In two joints of a robot's arm, a bundle of twelve wires about 5.5 mm thick passes through a motor shaft that spins at up to 800 rpm, and this part keeps the two apart while it turns slowly with the joint's output (40 a year). Going inward from the output's face, it is bonded in a 10.04 mm bore from a shoulder at 2 mm to 20 mm, a 10 mm lip seal runs on it at 24 to 27 mm, a 10 × 15 × 4 mm ball bearing at 85 to 89 mm, and an angle sensor's disc with a 10 mm hub is fixed on it at 95 to 103 mm. The motor shaft's bore is 12 mm, and the seal holds back grease. At 104.6 mm a fixed guide begins, whose rounded 6 mm hole keeps the wires off the tube's end.

A seal, a bearing and a sensor hub all want the same 10 mm, so the outside is one plain diameter: 9.99 mm, ground over its whole length. That gives the lip a smooth track and lets every neighbour slide on from one end.

I take stainless 304 pipe of 12 × 2 mm, which needs no coating under the seal. Pipe of 10 × 1 mm would leave only 0.01 mm to grind, less than its own scatter. The outside is turned to 10.2 mm on a mandrel and the ends to length, then it is ground.

The bore is 8 mm, which leaves the wires room to twist, and the wall is 1 mm. A thicker wall would have to come out of that room, as the spinning shaft's 12 mm bore leaves only 1 mm outside. The tube carries just the drag of seal and bearing. The thin wall does mean that the sensor hub's set screw may only be nipped.

It is 102 mm long, from the shoulder to 1 mm past the hub. Outer chamfers of 0.5 mm lead it through the lip and the bearing. The wires are pulled over the bore's edges when they are threaded, and sharp ones could cut their insulation: both are broken by 0.2 mm. That leaves a flat 0.3 mm wide on each end, enough to meet the output's shoulder.

The model, in build123d:

```python
"""Cable tube. Turns with the output: it keeps the wires off the rotor, and carries the output's code disc just behind its bearing.
It is bonded up to a shoulder in the output while that bearing centres it. z = 0 is the output's face, and inward is -z"""

from build123d import *

TUBE_BEARING = (10, 15, 4)
LEAD_IN = 0.5
BORE_BREAK = 0.2  # the wires are pulled over the bore's edges
BOARD_T = 1.6
JOINT_BOARD_Z = -92
CABLE_TUBE_D, CABLE_TUBE_BORE, CABLE_TUBE_TOP = TUBE_BEARING[0], 8, -2
CODE_GAP = 1.4
MAGNET_HUB_Z = JOINT_BOARD_Z - BOARD_T - CODE_GAP
MAGNET_HUB_L = 8


def half_section(*corners):
    """The face to revolve about z, from corners (diameter, z) or (diameter, z, chamfer)."""
    points, outline = [Vector(c[0] / 2, 0, c[1]) for c in corners], []
    for k, (corner, here) in enumerate(zip(corners, points)):
        neighbours = (points[k - 1], points[(k + 1) % len(points)])
        outline += [here + (n - here).normalized() * corner[2] for n in neighbours] if len(corner) > 2 else [here]
    return Face(Wire.make_polygon(outline))


end = round(MAGNET_HUB_Z) - MAGNET_HUB_L - 1

d = CABLE_TUBE_D - 0.01
with BuildPart() as part:
    revolve(half_section((CABLE_TUBE_BORE, end, BORE_BREAK), (d, end, LEAD_IN), (d, CABLE_TUBE_TOP, LEAD_IN), (CABLE_TUBE_BORE, CABLE_TUBE_TOP, BORE_BREAK)))

result = part.part
```
